Two rails carry the rollers of a table for door leaves; one design serves both sides. Heights count from the tops of the legs, distances from the table's centre line.

- Length 2,660. Legs support it 1,290 either side of the middle. Outer face at 660.
- Eleven rollers, pitch 255, centred; axles at height 65. An M8 screw from outside holds each axle end, at 629, through a loose spacer.
- With its spacers out, a roller is 1,258 long and must drop out downwards between the rails.
- On one side an 08B drive chain, 17 wide over its pins, runs at 620. Its top is at 99.5, and it also runs down below the rail. Cover it from above.
- Leaves pass at height 95, with edges no further out than 577.
- Load: about 1.1 kN, spread along each rail.

80 a year, in a dusty workshop.

One bent channel does three jobs: it holds the axles, covers the chain and spans the legs. It is laser-cut from 4 mm S235, so the eleven 9 mm holes keep their pitch, and then folded twice.

The wall is 105 mm high, which puts the top lip's underside at 101, 1.5 mm over the chain. That lip is 50 mm wide. It reaches in to 610 and so hides the chain, yet stays 33 mm clear of the widest leaf.

The lower lip is only 30 mm. Two rails then leave 1,260 mm between their lips, and a 1,258 mm roller drops through. The chain also passes it, with 1.5 mm to spare, so the clip of its joining link must face the rollers.

Between legs 2,580 apart, 1.1 kN gives 1,100 x 2,580 / 8 = 355 N·m. With a section modulus of 17,800 mm³ that is 20 MPa, and the rail sags about 1 mm.

CAD program (build123d, mm):

```python
"""Side rail, drawn on the table's -y side; z counts from the floor, with the legs' tops at 795."""

import math
from build123d import *

RIGHT, BACK, UP = Vector(1, 0, 0), Vector(0, 1, 0), Vector(0, 0, 1)
DOWN = -UP
CLEAR = {3: 3.4, 4: 4.5, 5: 5.5, 6: 6.6, 8: 9, 10: 11, 12: 13.5, 16: 17.5}
THROUGH = 1200
PASS_LINE = 890  # top of the rollers
TABLE = (2660, 1320)
SIDE_RAIL_T, SIDE_RAIL_ZS, SIDE_RAIL_LIPS = 4, (795, 900), (30, 50)
ROLLERS = 11
ROLLER_PITCH = 255
ROLLER = (60, 2, 1200)
ROLLER_Z = PASS_LINE - ROLLER[0] / 2


def pm(half, about=0):
    return about - half, about + half


def spaced(count, pitch, about=0):
    return tuple(about + (k - (count - 1) / 2) * pitch for k in range(count))


def grid(xs, ys, zs):
    """Every point with one of these x, y and z."""
    xs, ys, zs = (v if isinstance(v, tuple) else (v,) for v in (xs, ys, zs))
    return [Vector(x, y, z) for x in xs for y in ys for z in zs]


def bosses(points, d, length, way=UP, mode=Mode.ADD):
    with Locations(*[Plane(point, z_dir=way) for point in points]):
        Cylinder(d / 2, length, align=(Align.CENTER, Align.CENTER, Align.MIN), mode=mode)


def holes(points, d, way=DOWN, depth=None):
    """Holes from these mouths, or through everything on their line."""
    if not depth:
        points, depth = [point - way * THROUGH for point in points], 2 * THROUGH
    bosses(points, d, depth, way, Mode.SUBTRACT)


def strip(start, heading, steps, t, width, plane):
    """A bent strip along its mid-line: straight lengths, and bends (degrees to the left, inside radius)."""
    here, ahead, sides = Vector(*start), RIGHT.rotate(Axis.Z, heading), []
    rim = lambda: [here + UP.cross(ahead) * s for s in pm(t / 2)]
    sides.append(rim())
    for step in steps:
        before = rim()
        if isinstance(step, tuple):
            angle, r = step
            pivot = Axis(here + UP.cross(ahead) * math.copysign(r + t / 2, angle), UP)
            swung = lambda point, by: pivot.position + (point - pivot.position).rotate(Axis.Z, by)
            sides += [[point, swung(point, angle / 2), swung(point, angle)] for point in before]
            here, ahead = swung(here, angle), ahead.rotate(Axis.Z, angle)
        else:
            here += ahead * step
            sides += zip(before, rim())
    with BuildSketch(plane, mode=Mode.PRIVATE) as section:
        with BuildLine():
            for points in (*sides, rim()):
                Line(*points) if len(points) == 2 else ThreePointArc(*points)
        make_face()
    extrude(section.sketch, width, dir=plane.z_dir)


def band(corners, t, width, plane, r=None):
    """A bent strip whose mid-line runs through these corners."""
    r = r or bend_radius(t)
    runs = [Vector(*b) - Vector(*a) for a, b in zip(corners, corners[1:])]
    headings = [math.degrees(math.atan2(run.Y, run.X)) for run in runs]
    turns = [(b - a + 180) % 360 - 180 for a, b in zip(headings, headings[1:])]
    setbacks = [0, *((r + t / 2) * math.tan(math.radians(abs(turn) / 2)) for turn in turns), 0]
    steps = [step for k, run in enumerate(runs) for step in (run.length - setbacks[k] - setbacks[k + 1], *[(turn, r) for turn in turns[k:k + 1]])]
    strip(corners[0], headings[0], steps, t, width, plane)


def bend_radius(t):
    return t if t < 5 else 1.5 * t


def roller_axes(y):
    return grid(spaced(ROLLERS, ROLLER_PITCH), y, ROLLER_Z)


y, (low, high), half = -TABLE[1] / 2, SIDE_RAIL_ZS, SIDE_RAIL_T / 2
with BuildPart() as rail:
    band([(y + SIDE_RAIL_LIPS[1], high - half), (y + half, high - half), (y + half, low + half), (y + SIDE_RAIL_LIPS[0], low + half)], SIDE_RAIL_T, TABLE[0], Plane.YZ.offset(-TABLE[0] / 2))
    holes(roller_axes(y), CLEAR[8], BACK)

result = rail.part
```
